This part carries the turn of a switch's knob through a cabinet door to the drive behind it. The door may be 1 to 5 mm thick, and no spacers or second length are allowed. Measure from the back of the front plate.

In front, the knob's socket runs from 14 to 27 mm. An M3 screw through its floor reaches 9 mm into the part. Behind, the drive's socket begins 1.8 mm plus the door's thickness behind the datum and is 12.6 mm deep; at least 7 mm must stay engaged. Both sockets are 6.35 mm square at the mouth and narrow to 6.1 mm, with one corner cut off by 1.5 mm.

The part stays with the plate. A spring pin, 2.5 x 12 mm, crosses it behind a web that lies 2.8 to 4.8 mm in front of the datum and has a 9 mm hole. The pin must stay inside the plate's 13 mm recess, which is open at the datum.

The worst torque is 4.5 N m. The place is dry but may see condensation. Yearly need: 100,000.

One length has to suit every door, so the shaft is fixed at the plate and slides in the drive. It reaches from 27 mm in front to 14 mm behind, 41 mm in all. Behind a 5 mm door 14 - 6.8 = 7.2 mm stays engaged, and behind a 1 mm door the end still clears the socket's floor by 1.4 mm.

Drawn 6 mm square bar already has the section, so it is only sawn, bevelled at one corner, drilled and tapped. The 1.5 mm bevel lets knob and drive fit one way only. Free-cutting steel suits the small holes, and zinc plating protects it from condensation.

The pin's hole lies 1.35 mm in front of the datum. That puts the pin 0.2 mm behind the web and just inside the recess. This is the weakest section: 4.5 N m / 4.25 mm = 1060 N in each wall beside the hole, or about 110 MPa of mean shear on the bevelled side, which the steel takes.

The M3 thread is 11 mm deep, 2 mm more than the screw's reach.

The part in OpenSCAD (millimetres):

```openscad
// Shaft. It is drawn with Z = 0 at its front end, 27 mm in front of the front plate's back, and Z toward the hand.
// WEB, SHAFT_BACK, SHAFT_FRONT and SHAFT_PIN_Z are measured from the plate's back.

$fn = 96;

PLAY = 0.2;
WEB = [2.8, 4.8];
SHAFT = 6;
SHAFT_BACK = -14;
SHAFT_FRONT = 27;
SHAFT_BEVEL = 1.5;
M3 = 3;
M3_CORE = 2.5;
TAP_DEPTH = 11;
DRILL_DEPTH = 13;
SHAFT_PIN_D = 2.5;
SHAFT_PIN_Z = WEB[0] - PLAY - SHAFT_PIN_D / 2;

eps = 0.01;

// The shaft's section: one corner is bevelled, so that knob and drive fit one way only.
module keyed_square(size, bevel) {
    h = size / 2;
    polygon([[-h, -h], [h, -h], [h, h - bevel], [h - bevel, h], [-h, h]]);
}

// A round hole that goes down from the top face.
module hole(d, depth) {
    translate([0, 0, -depth])
        cylinder(d = d, h = depth + eps);
}

difference() {
    translate([0, 0, SHAFT_BACK - SHAFT_FRONT])
        linear_extrude(SHAFT_FRONT - SHAFT_BACK)
            keyed_square(SHAFT, SHAFT_BEVEL);

    hole(M3, TAP_DEPTH);
    hole(M3_CORE, DRILL_DEPTH);

    translate([0, 0, SHAFT_PIN_Z - SHAFT_FRONT])
        rotate([90, 0, 0])
            cylinder(d = SHAFT_PIN_D, h = 2 * SHAFT, center = true);
}
```
